A valve handle locks when this part's inner end enters a hole, and frees when the user pulls the knob. All positions are along its own axis from the stem's axis, positive toward the knob.

The hub around it has a 14.5 mm bore from its inner side to +6, then a 10 mm bore out to about +12. Past the hub's inner side lies a fixed housing of 25 mm bore and 3 mm wall, with 5.2 mm locking holes. The part must rest on that bore when locked and clear it when pulled.

A spring, 14 mm outside and 11.6 inside, pushes on it from the step at +6. It is 12 mm long at rest and may not go below 7. The knob has an M8 thread 14 mm deep, with its face at +99 and its centre at +112.

A hand may press the knob sideways or down with 100 N. It is greased and works indoors. Annual quantity: 1,500.

Every surface is round about one axis, so it is turned from 304 bar, with the long shank on a tailstock.

The 5 mm tip has a 2 mm parallel land that bears in the hole, and a nose narrowing to 4.7 mm that finds it. It ends at -16. A pull of 4.5 mm brings it to -11.5, inside the 12.5 mm radius of the housing. An 11 mm sleeve reaches +1.5 and meets the hub's step at that travel, which leaves the spring 7.5 mm.

The 14.4 mm collar, from -10.2 to -6, guides the inner end and carries the spring. A cone joins it to the tip, and this end comes to rest on the housing's bore.

The shank is 9.94 mm in the 10 mm guide. Pulled and pressed with 100 N it bends at 100 x 104 / 96 = 108 MPa, about half of yield. The M8 thread has a 6.2 mm relief, so the shoulder seats on the knob's face.

The model, in build123d:

```python
"""Pull rod. Along z, with z = 0 where it crosses the stem's axis."""

from math import sqrt
from build123d import *

EDGE = 0.5
HOUSING_BORE = 25
PLAY = 0.1
GUIDE_D = 10
CHAMBER_D, CHAMBER_END = 14.5, 6  # holds collar, spring and their grease
ROD_D, TIP_D, TIP_END = GUIDE_D - 0.06, 5, -16
TIP_NOSE_D, TIP_LAND = 4.7, 2  # the nose finds the hole and the parallel land bears in it
COLLAR_D, COLLAR_FRONT, COLLAR_BACK = CHAMBER_D - PLAY, -10.2, -6
PULL, SLEEVE_D = 4.5, 11  # the sleeve's end stops the pull
THREAD_D = 8
THREAD_L = 12
RELIEF_D = 6.2
RELIEF_W = 2.5
KNOB_AT = 112
KNOB_FLAT = 14.3
INSERT_SINK = 1.3
TIP_ROOT = -sqrt(HOUSING_BORE**2 - TIP_D**2) / 2
INSERT_FACE = INSERT_SINK - KNOB_FLAT
ROD_SHOULDER = KNOB_AT + INSERT_FACE
ROD_END = ROD_SHOULDER + THREAD_L
TIP = [(TIP_NOSE_D / 2 - EDGE, TIP_END), (TIP_NOSE_D / 2, TIP_END + EDGE), (TIP_D / 2, TIP_ROOT - TIP_LAND), (TIP_D / 2, TIP_ROOT),
       (COLLAR_D / 2, COLLAR_FRONT, EDGE)]
SHANK = [(COLLAR_D / 2, COLLAR_BACK, EDGE), (SLEEVE_D / 2, COLLAR_BACK), (SLEEVE_D / 2, CHAMBER_END - PULL), (ROD_D / 2, CHAMBER_END - PULL),
         (ROD_D / 2, ROD_SHOULDER), (THREAD_D / 2, ROD_SHOULDER), (THREAD_D / 2, ROD_END - 2 * EDGE), (THREAD_D / 2 - 2 * EDGE, ROD_END)]


def outline(corners):
    """A half section through corners (r, z), or (r, z, fillet radius)."""
    with BuildSketch(Plane.XZ) as section:
        Polygon(*[c[:2] for c in corners], align=None)
        for r, z, radius in (c for c in corners if len(c) == 3):
            fillet(section.vertices().sort_by_distance((r, z, 0))[0], radius)
    return section.sketch


# The threaded end's centre hole is left undrawn
section = outline([(0, TIP_END), *TIP, *SHANK, (0, ROD_END)])
with BuildPart() as rod:
    revolve(section)
    with BuildSketch(Plane.XY.offset(ROD_SHOULDER)):
        Circle(ROD_D)
        Circle(RELIEF_D / 2, mode=Mode.SUBTRACT)
    extrude(amount=RELIEF_W, mode=Mode.SUBTRACT)

result = rod.part
```
